One lead screw tilts four cameras at once, and this part passes its lift to all of them. It travels 26 mm in an anodised aluminium column with a 30 mm bore and four slots, 10.2 mm wide, on the diagonals. The screw's bronze nut has a body 14 mm across and 18 mm long, and a 25 mm flange with four M3 holes on a 19 mm circle. Four cross pins of 6 mm diameter, each held by an M3 screw, must lie 58 mm from the screw's axis, and 38 mm above the bore's floor at the lowest position, where the part rests on that floor. Each pin has a notch 10.1 mm wide, with its flat 2 mm below the pin's axis. The motor can push with 550 N. It should run without regular greasing and reflect little light. Four a year.

Guiding, lifting and stopping are combined in one piece milled from C360 brass, which slides well on anodised aluminium and machines easily. It is blackened against stray light.

The lower barrel has 0.03 mm of play on its radius and is 20 mm long, which keeps the slider upright; its underside is the lower stop. Four arms, 10 mm wide, run in the slots with 0.1 mm on each side and stop it from turning with the screw.

The arms are 12 mm deep. At 550 N each takes 138 N, about 45 mm from the hub, which gives some 26 MPa. Fillets of 3.5 mm ease their roots. A pad on each tip rises 4 mm to meet the pin's flat, 36 mm above the floor, and fits its notch, so the pin can't twist. The M3 screw comes up through the pad from below. The nut drops into a 14.1 mm bore, and four M3 threads hold its flange.

The model, in CadQuery:

```python
"""Slider, upright: its underside, which rests on the bore's floor at the lowest position, is at z = -10."""

import cadquery as cq
from math import cos, hypot, radians, sin


def sind(angle):
    return sin(radians(angle))


def cosd(angle):
    return cos(radians(angle))


def polar(radius, *angles):
    return [(radius * cosd(a), radius * sind(a)) for a in angles]


def ring(radius, count, start=0):
    return polar(radius, *(start + 360 * k / count for k in range(count)))


DIAGONALS = (45, 135, 225, 315)
PITCH = {2: 0.4, 2.5: 0.45, 3: 0.5, 4: 0.7, 5: 0.8, 6: 1, 8: 1.25, 12: 1.75, 16: 2}
CLEARANCE = {2: 2.4, 2.5: 2.9, 3: 3.4, 4: 4.5, 5: 5.5, 6: 6.6, 8: 9, 12: 13.5}
LEAD_IN = 0.5
PLAY = 0.03
SLIDER_R, SLIDER_BOTTOM, SLIDER_TOP, SLIDER_ARM_W, SLIDER_ARM_H, SLIDER_PAD, SLIDER_ROOT_R = 15, -10, 22, 10, 12, 8, 3.5
NUT_R = 7
NUT_FLANGE_R = 12.5
NUT_SCREWS = ring(9.5, 4, 45)
PIVOT_Z = -6
LINK_R = 58
LINK_L = 34
LINK_PIN = 6
CROSS_PIN_NOTCH = 1


def level(z):
    return cq.Workplane("XY", origin=(0, 0, z))


def tap(body, places, d, depth, run_out=3):
    """A blind metric thread, drilled `run_out` pitches deeper."""
    return body.pushPoints(places).cboreHole(d - PITCH[d], d, depth, depth + run_out * PITCH[d])


def seat(body, places, d):
    """A reamed or bored seat with its lead-in."""
    return body.pushPoints(places).cskHole(d, d + 2 * LEAD_IN, 90)


CROSS_PIN_SEAT = PIVOT_Z + LINK_L - LINK_PIN / 2 + CROSS_PIN_NOTCH


def make_slider():  # a pad at the end of each arm carries a cross pin
    arm_bottom = SLIDER_TOP - SLIDER_ARM_H
    spider = level(arm_bottom).circle(NUT_FLANGE_R).extrude(SLIDER_ARM_H)
    for angle in DIAGONALS[:2]:
        spider = spider.union(
            level(arm_bottom)
            .transformed(rotate=(0, 0, angle))
            .rect(2 * LINK_R + SLIDER_PAD, SLIDER_ARM_W)
            .extrude(SLIDER_ARM_H)
        )
    spider = (
        spider.edges("|Z")
        .filter(lambda e: hypot(e.Center().x, e.Center().y) < SLIDER_R and abs(e.Center().y) > 1)
        .fillet(SLIDER_ROOT_R)
    )
    pads = (
        level(SLIDER_TOP)
        .polarArray(LINK_R, DIAGONALS[0], 360, 4)
        .rect(SLIDER_PAD, SLIDER_ARM_W)
        .extrude(CROSS_PIN_SEAT - SLIDER_TOP)
    )
    slider = (
        level(SLIDER_BOTTOM)
        .circle(SLIDER_R - PLAY)
        .extrude(arm_bottom - SLIDER_BOTTOM)
        .union(spider)
        .union(pads)
    )
    slider = (
        slider.copyWorkplane(level(CROSS_PIN_SEAT))
        .pushPoints(polar(LINK_R, *DIAGONALS))
        .hole(CLEARANCE[3])
    )
    slider = seat(slider.copyWorkplane(level(SLIDER_TOP)), [(0, 0)], 2 * NUT_R + 0.1)
    return tap(slider.copyWorkplane(level(SLIDER_TOP)), NUT_SCREWS, 3, 7.5)


result = make_slider()
```
